An infrared receiver lies face down in the floor of a small flying toy, with its eye sticking out below. Children will press that eye, and only three thin soldered legs hold the receiver. Design the piece that backs it up. The datum is the centre of the receiver's flat back, z upward.

- Receiver's back: 6.95 × 5 mm, at z = 0. The legs leave at one short end.
- Above it hangs a switch body with its underside at z = 4.1 mm, stepped up to 4.3 mm along one long edge. It covers 8.6 × 4.5 mm, its centre 1 mm toward the legs and 0.2 mm to one side.
- A finger's push should go into the switch body before the legs bend far.
- Stray light inside the housing must not reach the receiver's back.
- It is fitted by hand at the bench, with no loose glue.
- 300,000 a year.

Black self-adhesive solid rubber of 60 Shore A was chosen for both needs: to shade the receiver's back and to pass a push on before the legs bend far. A plain block can be die cut from sheet, so it needs no mould. It weighs about 0.2 g.

The thickness is 4 mm in a gap of 4.1 mm. At rest the pad just misses the switch and puts no load on the soldered legs. When a finger lifts the receiver by 0.1 mm, the rubber meets the switch body and begins to take the push. The pad is stuck on before the receiver is soldered, so that a thick sheet sets the receiver slightly lower and doesn't load the legs.

In plan it is 7.4 × 5.4 mm, so that it overhangs the receiver's back by 0.2 mm all round. A pad of 6 × 4 mm would leave a bare rim of 0.5 mm, a third of the back (11.3 of 34.75 mm²), and stray light would reach it. The corners are rounded to 0.5 mm, which still covers the receiver's corners. The legs leave below the back, and the cell, 3.2 mm from the receiver's centre line, stays 0.5 mm clear. The pad is pressed on by hand in a small nest, which centres it on the receiver.

A child's finger can push with 10 N. With 26 mm² under the switch's lower face and a modulus of about 3.6 MPa, that squeezes the rubber by 10 / 26 / 3.6 × 4 = 0.4 mm. With the gap of 0.1 mm, the receiver gives way by 0.5 mm. Foam would be too soft: even a firm sponge gives 25 % at about 0.15 MPa. Squeezed by 1 mm, with 31 mm² under the switch, step included, it would carry at most 0.15 × 31 = 4.7 N, and the legs would bend on.

The model, in OpenSCAD:

```openscad
// Receiver pad. Black solid rubber, 60 Shore A, on the receiver's back: shades it, and meets the switch when a finger presses the eye

$fn = 96;

// overhangs the receiver's back by 0.2 all round
backing_l = 7.4;
backing_w = 5.4;
backing_t = 4;
backing_corner = 0.5;

module rounded_rectangle(l, w, r) {
    offset(r = r)
        square([l - 2 * r, w - 2 * r], center = true);
}

module pad() {
    linear_extrude(height = backing_t)
        rounded_rectangle(backing_l, backing_w, backing_corner);
}

pad();
```
